A transformer coil is lowered over its core limb with some play. Strips driven in from above then centre it and keep it from shifting; there is one in the middle of each of the four sides.

Measured at the middle of a side:
- The coil's inner tube stands 4 mm from the limb's steel and is 452 mm high. Its flat is 40 mm wide on the two narrower sides and 72 mm on the others.
- Four bands of tape, 25 mm wide and 0.5 mm thick, run round the limb. Their centres are 34, 164, 294 and 424 mm above the coil's foot. The strip must pass them without peeling them off.
- The gap varies a little from coil to coil.
- On the lorry, 1 g sideways makes a coil of about 87 kg push with 850 N.
- Oil at up to 100 °C must still reach the limb's corners.

Three coils make twelve strips a transformer, or 4,800 a year.

The strip fills what the tape leaves of the gap: 4 - 0.5 = 3.5 mm. Densified wood insulates, lives in hot oil and can be planed, so each strip is brought to the gap actually found. It is then simply sawn to length.

One strip fits all four sides. It is 36 mm wide, which lies within the 40 mm flat of the narrower sides, and one wider than that flat would climb onto the tube's rounded corners. The corners of the gap stay open to oil.

At 452 mm it backs the tube over its full height and crosses all four bands. If one side takes the whole sideways push, the pressure on them is 850 / (4 x 36 x 25) = 0.24 MPa, which is slight for this wood.

The leading end is sawn aslant over 6.1 mm. The slope faces the limb and the tip runs along the coil's tube, so the strip rides up over each band's edge instead of catching it.

The part in build123d (millimetres):

```python
"""Packing strip."""

from math import radians, tan
from build123d import *

PACKETS = [(140, 92), (130, 120), (110, 146), (90, 160), (60, 172)]  # strip width, depth of the stack over it
CORE_W = PACKETS[0][0]
WINDOW_H = 490
BAND_T = 0.5
COIL_CORNER_X = 20
FORMER_R = (54, 56)
PLATE_T = 10
YOKE_GAP = 6
SPACER = (64, 10, 6)
COIL_H = WINDOW_H - YOKE_GAP - 2 * (PLATE_T + SPACER[2])
PACKING_W, PACKING_T, PACKING_NOSE = 36, COIL_CORNER_X + FORMER_R[0] - CORE_W / 2 - BAND_T, 60  # wedges, planed to suit and driven once the coil is on; the nose is in degrees
PACKING_NOSE_L = PACKING_T * tan(radians(PACKING_NOSE))
PACKING = [(PACKING_T, 0), (PACKING_T, COIL_H), (0, COIL_H), (0, PACKING_NOSE_L)]


def outline(corners):
    with BuildSketch() as face:
        Polygon(*[corner[:2] for corner in corners], align=None)
        for x, y, size in (corner for corner in corners if len(corner) == 3):
            (fillet if size > 0 else chamfer)(face.vertices().sort_by_distance((x, y, 0))[0], abs(size))
    return face.sketch


with BuildPart() as wedge:
    extrude(Plane.YZ * outline(PACKING), PACKING_W / 2, both=True)

result = wedge.part
```
